- Carries the two charging contacts on the side of a driverless truck and keeps them apart electrically: 24 V, up to 90 A.
- Datum: u runs forwards from the rear edge of the steel pod that it sits on, z up from the floor. The pod's face is 162 mm long, flat but for 10 mm radii at both ends, and free from z = 190 to 335.
- Contacts: M8 copper studs with flat heads, 14 mm across and 1.5 mm thick, at u = 49 and 141, z = 288. They pass through into the pod.
- The pod has M5 threads at u = 95, z = 267 and 309, for button-head screws.
- The truck backs into its station, so the post's sprung contacts arrive over the rear edge and slide forwards onto the studs, many times a day.
- Nothing may stand out more than 20 mm from the pod, studs included.
- Indoor, dry. 200 a year.

The post's contacts slide over this piece at every charge, so it must insulate, slide well and wear slowly. Acetal does all three. The plate is sawn from bevelled strip, then drilled and counterbored, so it needs no mould.

It is 14 mm thick, and 15.5 mm with the stud heads. Towards the rear edge it thins to 5 mm over a length of 26 mm. This ramp pushes the sprung contacts back before they reach the first stud. It covers the pod's full 162 mm, so they never touch painted steel at its height, and 90 mm upright leaves them room to miss the centre.

The screw heads lie in 11 mm counterbores, 4 mm deep. A button head is 2.75 mm high, so it stays 1.25 mm below the surface and a contact can't bridge stud and screw. The stud holes are 8.2 mm.

The part in CadQuery (millimetres):

```python
"""Charging plate. x is u + 122 and z is the height over the floor; the pod's face is y = 0, and the plate stands out from it towards -y."""

import cadquery as cq

SIDES = (-1, 1)  # lower and upper screw, rear and front stud
CLEAR = {3: 3.4, 4: 4.5, 5: 5.5, 6: 6.6, 8: 9, 10: 11, 12: 13.5, 16: 17.5}
POD_X = (122, 284)
POD_MID = sum(POD_X) / 2
CHARGER_Z, CHARGER_T = 288, 14
CHARGER_SCREWS = [(POD_MID + 14, CHARGER_Z + k * 21) for k in SIDES]
CHARGER_STUDS = [(POD_MID + 14 + k * 46, CHARGER_Z) for k in SIDES]

CHARGER_PLAN = [
    (POD_X[0], 0),
    (POD_X[0], -5),
    (POD_X[0] + 26, -CHARGER_T),
    (POD_X[1], -CHARGER_T),
    (POD_X[1], 0),
]
CHARGER_H, CHARGER_SINK = 90, 4

result = (
    cq.Workplane("XY", origin=(0, 0, CHARGER_Z - CHARGER_H / 2))
    .polyline(CHARGER_PLAN)
    .close()
    .extrude(CHARGER_H)
    .copyWorkplane(cq.Workplane("XZ", origin=(0, -CHARGER_T, 0)))
    .pushPoints(CHARGER_SCREWS)
    .cboreHole(CLEAR[5], 11, CHARGER_SINK)
    .pushPoints(CHARGER_STUDS)
    .hole(8.2)
)
```
